- Last turning piece of a welding robot's wrist: the torch is fixed to it. 60 a year.
- Datum: the tool face, z 0, with z toward the torch.
- Behind it, at z -9, is the inner ring of a crossed roller bearing: bore 35, outside 65.9, eight 4.5 mm holes on a 45 mm circle. M4 × 30 screws go through them into a gear behind.
- The fixed outer ring begins at 66 mm diameter, on the same level. A fixed cover of 72 mm bore stands from z -9 to -5.
- On the tool face: a 4 mm bracket and an insulator, both centred on 36 mm, with 7.5 mm of depth in all. Six M4 screws on a 60 mm circle, and a 4 mm dowel on that circle midway between two of them.
- A torch union of 32 mm diameter passes through the middle.
- Load: 6 kg of tools, and up to 40 N m about the axis.

Space is the difficulty: a 32 mm union inside, a 36 mm centring outside, and fixed parts 1 mm away. With a 33 mm bore the pilot's wall is only 1.5 mm. I choose C45 steel for that wall, and for M4 threads that outlast many torch changes. It is turned from bar, so that pilot and bearing spigot share one axis. The holes follow on the mill.

The rear spigot goes 2 mm into the bearing's bore. A raised seat of 58 mm touches only the inner ring, and the rest of the 70 mm flange stays 1 mm off the outer one.

Eight M4 screws are sunk 4.5 mm, so the bracket lies flat. At 3 kN each and a friction of 0.15 they hold 81 N m against 40. The tool's threads go right through, with 8 mm of length. A reamed hole takes the dowel, so a changed torch returns to the same angle.

The part in build123d (millimetres):

```python
"""Tool flange."""

import math
from collections import namedtuple
from build123d import *

ADD = Mode.ADD
CUT = Mode.SUBTRACT
ACROSS = {"X": Plane.YZ, "Y": Plane.XZ, "Z": Plane.XY}
CENTRE = [(0, 0)]
LEAD_IN = 0.6                              # chamfer at the mouth of a seat
CLEAR = {3: 3.4, 4: 4.5, 5: 5.5, 6: 6.6, 8: 9, 10: 11, 12: 13.5, 16: 17.5}
Cut = namedtuple("Cut", "kind side at d top bottom raw", defaults=[0])


def spot(axis, level, at=(0, 0)):
    u, v = at
    return Vector({"X": (level, u, v), "Y": (u, level, v), "Z": (u, v, level)}[axis[-1]])


def toward(side):
    return spot(side, -1 if side[0] == "-" else 1)


def facing(side, level, at=(0, 0)):
    """The place at that level whose z points to that side."""
    return Plane(spot(side, level, at), x_dir=ACROSS[side[-1]].x_dir, z_dir=toward(side)).location


def places(side, level, points):
    return [facing(side, level, at) for at in points]


def polar(radius, angle, at=(0, 0)):
    return at[0] + radius * math.cos(math.radians(angle)), at[1] + radius * math.sin(math.radians(angle))


def ring(d, count, start=0, at=(0, 0)):
    return [polar(d / 2, start + 360 * k / count, at) for k in range(count)]


def outline(*corners):
    """A sketch through corners (u, v), or (u, v, radius) where they are rounded."""
    with BuildSketch() as shape:
        Polygon(*[c[:2] for c in corners], align=None)
        for u, v, radius in [c for c in corners if len(c) > 2]:
            fillet(shape.vertices().sort_by_distance((u, v, 0))[0], radius)
    return shape.sketch


def oblong(u0, u1, v0, v1, radius=0):
    return outline(*[(*c, radius) if radius else c for c in ((u0, v0), (u1, v0), (u1, v1), (u0, v1))])


def pad(plane, sketch, start, end, mode=ADD, draft=0):
    """Extrudes a sketch on a plane, from start to end along its normal."""
    way = plane.z_dir * (1 if end > start else -1)
    faces = [plane.offset(start) * face for face in sketch.faces()]
    faces = [face if face.normal_at().dot(way) > 0 else -face for face in faces]
    extrude(faces, amount=abs(end - start), dir=way, taper=draft, mode=mode)


def slab(axis, sketch, start, end, mode=ADD, draft=0):
    turn = -1 if axis == "Y" else 1
    pad(ACROSS[axis], sketch, turn * start, turn * end, mode, draft)


def rods(axis, d, start, end, points=CENTRE, mode=ADD):
    with Locations(*places("+" + axis, (start + end) / 2, points)):
        Cylinder(d / 2, abs(end - start), mode=mode)


def turned(profile, axis="Z", at=(0, 0), mode=ADD):
    """Revolves corners (radius, level) about an axis."""
    place = facing("+" + axis, 0, at)
    revolve(place * (Plane.XZ * outline(*profile)), Axis(place.position, toward(axis)), mode=mode)


def machine(cuts):
    for cut in cuts:
        axis, out = cut.side[1], 1 if cut.side[0] == "+" else -1
        if cut.kind == "flat":
            slab(axis, oblong(*cut.at, cut.d), cut.top, cut.bottom, CUT)
        elif cut.kind == "seat":
            r = cut.d / 2
            for at in cut.at:
                turned([(0, cut.top), (r + LEAD_IN, cut.top), (r, cut.top - out * LEAD_IN), (r, cut.bottom), (0, cut.bottom)], axis, at, CUT)
        else:
            rods(axis, cut.d, cut.top, cut.bottom, cut.at, CUT)


J6_BORE = 33
J6_INNER_BOLTS = ring(45, 8, 22.5)
TOOL_BOLTS = ring(60, 6)
TOOL_PILOT = 36
TOOL_FLANGE_PROFILE = [(17.2, -11), (17.48, -10.7), (17.48, -9), (29, -9), (29, -8), (35, -8), (35, -0.6), (34.4, 0), (TOOL_PILOT / 2 - 0.03, 0), (TOOL_PILOT / 2 - 0.03, 6.5),
                       (TOOL_PILOT / 2 - 0.5, 7), (J6_BORE / 2, 7), (J6_BORE / 2, -11)]
TOOL_DOWEL = [polar(30, 30)]
TOOL_FLANGE_CUTS = [Cut("sink", "+Z", J6_INNER_BOLTS, 7.5, 0, -4.5), Cut("drill", "+Z", J6_INNER_BOLTS, CLEAR[4], -4.5, -9), Cut("tap", "+Z", TOOL_BOLTS, 4, 0, -9),
                    Cut("ream", "+Z", TOOL_DOWEL, 4, 0, -9)]
profile = TOOL_FLANGE_PROFILE
cuts = TOOL_FLANGE_CUTS

with BuildPart() as part:
    turned(profile)
    machine(cuts)

result = part.part
```
